- Joins the roll and pitch axes of a small robot wrist.
- Datum: pitch axis along z, middle of the wrist at z = 0; x forward.
- Roll horn: on an axis along x at y = 5, z = 0. Four arms, 1.5 mm thick, 15.4 mm across, front face at x = −28.5, holes 5.5 mm from its centre for 2 × 8 mm screws. Its M2 centre screw (head 4 mm) is driven from the front.
- Forearm: fixed face at x = −30.4, on which the part may lean. A recess in it round the roll axis, 16 mm across and 2.4 mm deep, clears the heads of the horn's four screws, 1.7 mm high.
- Pitch servo: case 22.8 × 12.2 mm, shaft on the datum axis and 6.1 mm from its front end. Front face of the ears at z = 5.8, ears 32.3 mm long, holes 27.8 mm apart for 2 × 8 mm screws. The case runs from z = −12.6 to 10.1; its gear case, 11.6 mm round the shaft and 5.6 mm round x = −6.6, goes on to z = 14.1.
- Hand: swings outside z = 15 and, ahead of the axis, outside a radius of 19 mm.
- Load: 0.10 N m held about either axis, 0.22 N m when its servo stalls.
- Classroom use; 100 a year.

The hand swings round this part, so its front is a half cylinder of 16.5 mm radius about the pitch axis, 2.5 mm inside the limit. At 28 mm wide it stays 1 mm inside the hand at z = 15.

It is a PLA print, pocket up: the servo's seat is then a clean top face. The pocket has 2.6 mm walls and takes the servo from the −z side. Its floor is 8.2 mm thick, for pilot holes 7.2 mm deep.

The rear wall is also 8.2 mm. The roll horn lies flush in a shaped pocket 1.5 mm deep, which carries the torque, and four screws hold it. Behind the horn 6.7 mm remain; an 8 mm screw through the horn uses 6.5.

A 4.8 mm way runs through the whole block on the roll axis for the centre screw and its driver. It crosses the servo's pocket, so this screw goes in before the servo.

The part in CadQuery (millimetres):

```python
"""Wrist block. The origin is on the pitch axis, z along it toward the pitch horn."""

import math
import cadquery as cq

ROLL_RISE = 5  # roll axis above the middle of forearm and wrist block
WRIST_LENGTH = 30  # rear face of the wrist block to the pitch axis
FIT = 0.3  # between printed faces that pass, and a side round the servos
SNUG = 0.1  # a side, round what is pushed into a pocket
LEAD_IN = 0.5
SMALL_PILOT = 1.6
SMALL_PILOT_DEPTH = 7.2
SMALL_SINK = 4.8
EAR = 2.5  # thickness of the servo's ears
MIC_LENGTH, MIC_WIDTH, MIC_AXIS = 22.8, 12.2, 6.1
MIC_HOLE_X = 27.8
MIC_UP = 6.8
MIC_COLLAR = 11.6
MIC_BUMP, MIC_BUMP_X = 5.6, -6.6
MIC_HORN_TOP = 15
MIC_MIDDLE = MIC_AXIS - MIC_LENGTH / 2
MIC_HOLES = [(MIC_MIDDLE + i * MIC_HOLE_X / 2, 0) for i in (-1, 1)]
ARM_HORN_T, ARM_HORN_HUB, ARM_HORN_TIP = 1.5, 7.2, 4.4  # the four-arm horn
ARM_HORN_R = 5.5
BLOCK_R, BLOCK_W, BLOCK_WALL, BLOCK_REAR, BLOCK_BEVEL = 16.5, 28, 2.6, 8.2, 0.8
PITCH_HORN = 18.3  # face of the pitch horn, from the middle of the wrist: the servo's seat falls on a whole layer


def polar(radius, angle, x=0):
    return (x + radius * math.cos(math.radians(angle)), radius * math.sin(math.radians(angle)))


def pear(r0, r1, length):
    """Two circles, at the origin and at x = length, and the tangents between them."""
    angle = math.degrees(math.acos((r0 - r1) / length))
    return (
        cq.Workplane("XY")
        .moveTo(*polar(r0, angle))
        .threePointArc((-r0, 0), polar(r0, -angle))
        .lineTo(*polar(r1, -angle, length))
        .threePointArc((length + r1, 0), polar(r1, angle, length))
        .close()
    )


def round_nosed(radius, length, z):
    """Outline at height z: a half circle round the origin, and straight sides back to x = -length."""
    return (
        cq.Workplane("XY", origin=(0, 0, z))
        .moveTo(0, -radius)
        .threePointArc((radius, 0), (0, radius))
        .lineTo(-length, radius)
        .lineTo(-length, -radius)
        .close()
    )


def servo_window(length, width, middle, depth):
    """Room for a servo's case from z = 0 up, with a lead-in at z = 0."""
    lead_in = (
        cq.Workplane("XY", origin=(middle, 0, 0))
        .rect(length + 2 * FIT + 2 * LEAD_IN, width + 2 * FIT + 2 * LEAD_IN)
        .extrude(LEAD_IN, taper=45)
    )
    case = (
        cq.Workplane("XY", origin=(middle, 0, 0))
        .rect(length + 2 * FIT, width + 2 * FIT)
        .extrude(depth)
    )
    return lead_in.union(case)


def arm_horn_seat(sink, screws, depth):
    """What a link loses to a four-arm horn whose face lies at z = 0: the pocket that clocks it, and pilot holes for its screws."""
    arm = pear(ARM_HORN_HUB / 2 + SNUG, ARM_HORN_TIP / 2 + SNUG, ARM_HORN_R).extrude(-sink)
    seat = arm
    for i in range(1, 4):
        seat = seat.union(arm.rotate((0, 0, 0), (0, 0, 1), i * 90))
    pilots = (
        cq.Workplane("XY")
        .polarArray(ARM_HORN_R, 0, 360, screws)
        .circle(SMALL_PILOT / 2)
        .extrude(depth)
    )
    return seat.union(pilots)


floor = PITCH_HORN - MIC_HORN_TOP + EAR
rear = cq.Plane(origin=(-WRIST_LENGTH, ROLL_RISE, 0), xDir=(0, 1, 0), normal=(1, 0, 0))

block = (
    round_nosed(BLOCK_R, WRIST_LENGTH, 0)
    .extrude(BLOCK_W / 2, both=True)
    .edges("|Z").edges("<X").fillet(2)
    .faces("|Z").edges().chamfer(BLOCK_BEVEL)
)
pocket = (
    round_nosed(BLOCK_R - BLOCK_WALL, WRIST_LENGTH - BLOCK_REAR, floor)
    .extrude(-BLOCK_W)
    .edges("|Z").edges("<X").fillet(1.5)
)
block = block.cut(pocket)

window = servo_window(MIC_LENGTH, MIC_WIDTH, MIC_MIDDLE, MIC_UP - EAR + LEAD_IN)
block = block.cut(window.translate((0, 0, floor)))

on_floor = cq.Workplane("XY", origin=(0, 0, floor))
block = block.cut(on_floor.pushPoints(MIC_HOLES).circle(SMALL_PILOT / 2).extrude(SMALL_PILOT_DEPTH))

# opening for the gear case
collar = on_floor.circle(MIC_COLLAR / 2 + LEAD_IN).extrude(BLOCK_W)
bump = on_floor.center(MIC_BUMP_X, 0).circle(MIC_BUMP / 2 + LEAD_IN).extrude(BLOCK_W)
block = block.cut(collar.union(bump))

seat = arm_horn_seat(ARM_HORN_T, 4, SMALL_PILOT_DEPTH)
seat_place = cq.Location(rear) * cq.Location((0, 0, ARM_HORN_T))
block = block.cut(cq.Workplane(obj=seat.val().moved(seat_place)))

# way for the roll horn's centre screw and its driver
block = block.cut(cq.Workplane(rear).circle(SMALL_SINK / 2).extrude(WRIST_LENGTH + BLOCK_R))

result = block
```
